Two joints of a robot each need a short shaft that takes the drive from a belt pulley to a reducer. Positions run outward along the axis from the reducer's input face.

- Wave generator: bore 10 mm with a flat, from −11.5 to −2.5.
- Two ball bearings, bore 15 mm, inner rings about 19.2 mm across: from −1.5 to 5.5 and from 7 to 14, with a shim ring between them and another up to 15.5.
- Pulley: bore 12 mm with a flat, from 15.5 to 22; belt middle at 18.5.
- Both flats are 0.5 mm deep. Wave generator and pulley must each come off with a hex key.
- Belt pull 120 N, torque 1.6 N m at peak, 4,500 rpm.
- Number: 600 a year.

Every neighbour slides on from one end or the other, so the diameters step down both ways from a collar. The collar is 19 mm across, which stays on the bearing's inner ring, and only 1 mm thick, to fill the gap up to the wave generator.

The shaft is turned from C45 steel and is 33.1 mm long. The 15 mm journal carries both bearings. The ends are 9.99 and 11.99 mm, with milled flats that carry the torque. At 1.6 N m the thinner end, with its flat and thread, sees about 10 MPa of shear, so the bores set the sizes, not strength.

Each end has an M4 thread, 8 mm deep, for a screw with washer. Both ends stop 0.2 mm short of what they hold, and so does the journal's step. The outer screw therefore clamps pulley, bearings and shim rings against the collar, and the inner one clamps the wave generator.

The belt's overhang loads the outer bearing with 120 × 16.5/8.5 = 233 N.

The part in FreeCAD (millimetres):

```python
"""Large input shaft, for the robot's joints J2 and J3. Z points outward from the arm's middle plane, and the reducer's input face lies on z = 60."""

import FreeCAD as App
import Part
from FreeCAD import Vector

PLAY = 0.02  # of a pilot in its bore
SHAFT_FLAT = 0.5


class FLAT_20:
    """J2's wave generator is bored and set like J3's."""
    cam_w = 9
    shaft = 10


CAM_SET = 2.5


class HTD_5M:
    face = 11


END_GAP = 0.2


class BIG_INPUT:  # J2 and J3: heights above the middle plane, then sizes
    face = 60
    boss = 72.5
    belt_z = 78.5
    journal = 15
    seat = 12
    width = 7
    lip = 1.5
    collar = 19
    screw = 4
    well = 2
    belt = HTD_5M


PITCH = {4: 0.7}  # ISO metric


def chamfered(profile):
    """A profile of points (radius, height), whose corners with a third number are broken by that much."""
    points = []
    for before, (r, z, *size), after in zip(profile[-1:] + profile, profile, profile[1:] + profile[:1]):
        corner = Vector(r, 0, z)
        if size:
            for p in (before, after):
                points.append(corner + (Vector(p[0], 0, p[1]) - corner).normalize() * size[0])
        else:
            points.append(corner)
    return points


def turned(profile):
    """A profile revolved about Z."""
    points = chamfered(profile)
    face = Part.Face(Part.makePolygon(points + points[:1]))
    return face.revolve(Vector(0, 0, 0), Vector(0, 0, 1), 360)


def tap_drill_depth(d, depth):
    return depth + 3 * PITCH[d]


def shaft_ends(drive):
    """Where an input shaft begins, where its wave generator seats, and where it ends."""
    cam = drive.face - CAM_SET
    return cam - FLAT_20.cam_w + END_GAP, cam, drive.belt_z + drive.belt.face / 2 - drive.well - END_GAP


def shim_t(drive):
    return drive.boss - drive.face + 2 * (drive.lip - drive.width)


def pulley_foot(drive):
    """Where an input pulley bears on the shim ring over the outer bearing."""
    return drive.boss + drive.lip + shim_t(drive)


def input_shaft_profile(drive):
    """From the wave generator, through two bearings, to the pulley.."""
    (low, cam, high), step = shaft_ends(drive), pulley_foot(drive) - END_GAP
    tip, journal, seat = (FLAT_20.shaft - PLAY / 2) / 2, drive.journal / 2, (drive.seat - PLAY / 2) / 2
    return [(0, low), (tip, low, 0.3), (tip, cam), (drive.collar / 2, cam), (drive.collar / 2, drive.face - drive.lip), (journal, drive.face - drive.lip),
            (journal, step, 0.3), (seat, step), (seat, high, 0.3), (0, high)]


def input_shaft_cuts(drive):
    low, cam, high = shaft_ends(drive)
    flats = [(FLAT_20.shaft / 2, low - 4, cam), (drive.seat / 2, pulley_foot(drive) - END_GAP, high + 4)]
    tools = [Part.makeBox(SHAFT_FLAT, 16, z1 - z0, Vector(r - SHAFT_FLAT, -8, z0)) for r, z0, z1 in flats]
    # end screws
    d, depth = drive.screw, 2 * drive.screw
    core = (d - PITCH[d]) / 2
    for z, inward in ((low, Vector(0, 0, 1)), (high, Vector(0, 0, -1))):
        tools.append(Part.makeCylinder(d / 2, depth, Vector(0, 0, z), inward))
        tools.append(Part.makeCylinder(core, tap_drill_depth(d, depth), Vector(0, 0, z), inward))
    return tools


profile = input_shaft_profile(BIG_INPUT)
cuts = input_shaft_cuts(BIG_INPUT)

part = turned(profile)
for tool in cuts:
    part = part.cut(tool)

result = part.removeSplitter()
Part.show(result)
```
